Six upright bars keep stones out of a dredger's suction, while the auger ahead of them sweeps them clean. Design the bar; 360 are needed a year. Origin: the auger's axis; y to the rear, z up.

- The blades' tips run on 180 diameter.
- The bars stand side by side at 21 pitch. Lumps over 15 must not pass, and the openings should be as wide as that allows.
- They are held by a flat frame, 5 thick, with its front face at y 102. It reaches from z −89 to 37, its window from z −74 to 22, and it can be cut to take the bars.
- The hood's floor lies at z −96.
- A stone caught between blade and bar pushes along the blade's path with up to 2.4 kN.

Weed and stones must not lodge between auger and bars. Everything near is stainless and weldable.

A pitch of 21 with gaps of 15 leaves 6 for the bar, so it is cut by laser from 6 mm stainless 304 and used on edge.

The front edge is hollow, an arc of radius 93 about the auger's axis. It stays 3 from the blades over its whole height, so they wipe off what the grate stops. At the foot the bar runs forward as a toe to y 39, 1 above the floor, and keeps stones from slipping in under the blades.

At the rear a tenon, 106 high and 5 deep, fills a slot in the frame and is welded there. It reaches 5 past the window at both ends, so the frame holds the bar above and below.

The toe is the weakest place. About 1 kN of the stone's push acts across it. At 12 from the tip the section is 6 × 17, which gives roughly 40 MPa. The push along the toe adds at most as much again.

The part in CadQuery (millimetres):

```python
"""Grate bar. Its hollow edge follows the auger, whose paddles and flights sweep off what it keeps out.

Drawn from the side: x runs to the rear and y up, with the auger's axis at (139, 120)."""

import cadquery as cq

HOOD_T = 4
HOOD_BACK = 250
DUCT_Z = 94
GRATE_H = 126
GRATE_T = 5
GRATE_TENON = 106
GRATE_BAR = 6
GRATE_SWEEP = 3
GRATE_TOE = (178, 25)
AUGER = (139, 120)
AUGER_D = 180

face = HOOD_BACK - HOOD_T - GRATE_T
sweep = cq.Workplane("XY").moveTo(*AUGER).circle(AUGER_D / 2 + GRATE_SWEEP).extrude(GRATE_BAR)
bar = (
    cq.Workplane("XY")
    .moveTo(*GRATE_TOE)
    .rect(face - GRATE_TOE[0], DUCT_Z + GRATE_H / 2 - GRATE_TOE[1], centered=False)
    .extrude(GRATE_BAR)
    .moveTo(face + GRATE_T / 2, DUCT_Z)
    .rect(GRATE_T, GRATE_TENON)
    .extrude(GRATE_BAR)
    .cut(sweep)
)

result = bar
```
